- Holds four cameras and an infrared lamp in line inside a sealed, moving camera head.
- Datum: centre of the head's window plate; x across, y up.
- Three posts, 100 mm long with M4 threads, reach back from the window plate at (-12, 93), (84, 5) and (-10, -91).
- Unit axes: (-55, 80), (-55, 1), (-55, -78), (46, 59), (46, -48). Each has two M4 threads in its back, 24 mm apart across the head, and a cable at its centre.
- The assembled unit goes in through an opening 192 x 212 mm with 40 mm corners.
- The units weigh 2.15 kg together; allow 5 g.
- Stray light must not reflect into the lenses.
- Quantity: 40 a year.

Cameras on one flat plate keep their alignment when the plate comes out for service. So all five units bolt to a single 6 mm sheet of 5052 aluminium, laser cut and drilled. At 5 g the units push with only 2.15 x 49 = 105 N, shared by three posts. Three supports also cannot rock.

The plate is 188 x 208 mm with 40 mm corners, which leaves 2 mm all round as it passes the opening. Thirteen 4.5 mm holes take the M4 screws from behind: three for the posts and two for each unit. Their play allows each camera a small adjustment before tightening. A 10 mm hole on each axis lets the cable leave straight backward. Black paint cuts reflections behind the windows.

The part in CadQuery (millimetres):

```python
"""Optical bench."""

import math
import cadquery as cq

CLEAR = {3: 3.4, 4: 4.5, 5: 5.5, 6: 6.6, 8: 9, 10: 11, 12: 13.5, 16: 17.5}
FACE_OPENING = (192, 212, 40)
SENSORS = {  # across, up, window, barrel
    "Wide camera": (-55, 80, 52, 38), "Low-light camera": (-55, 1, 72, 58), "Infrared lamp": (-55, -78, 52, 38),
    "Thermal camera": (46, 59, 88, 72), "Zoom camera": (46, -48, 84, 72),
}
BENCH_T = 6
BENCH_POSTS = [(-12, 93), (84, 5), (-10, -91)]
SENSOR_SCREWS = 24


def polar(radius, angle, centre=(0, 0)):
    return centre[0] + radius * math.cos(math.radians(angle)), centre[1] + radius * math.sin(math.radians(angle))


def circle_of(pcd, count, start=0, centre=(0, 0)):
    return [polar(pcd / 2, start + 360 * k / count, centre) for k in range(count)]


def sensor_screws(name):
    return circle_of(SENSOR_SCREWS, 2, 0, SENSORS[name][:2])


def make_optical_bench():
    return (
        cq.Workplane("XY")
        .box(FACE_OPENING[0] - 4, FACE_OPENING[1] - 4, BENCH_T, centered=(True, True, False))
        .edges("|Z")
        .fillet(FACE_OPENING[2])
        .faces(">Z")
        .workplane(origin=(0, 0, BENCH_T))
        .pushPoints(BENCH_POSTS + [p for name in SENSORS for p in sensor_screws(name)])
        .hole(CLEAR[4])
        .pushPoints([s[:2] for s in SENSORS.values()])
        .hole(10)
    )


result = make_optical_bench()
```
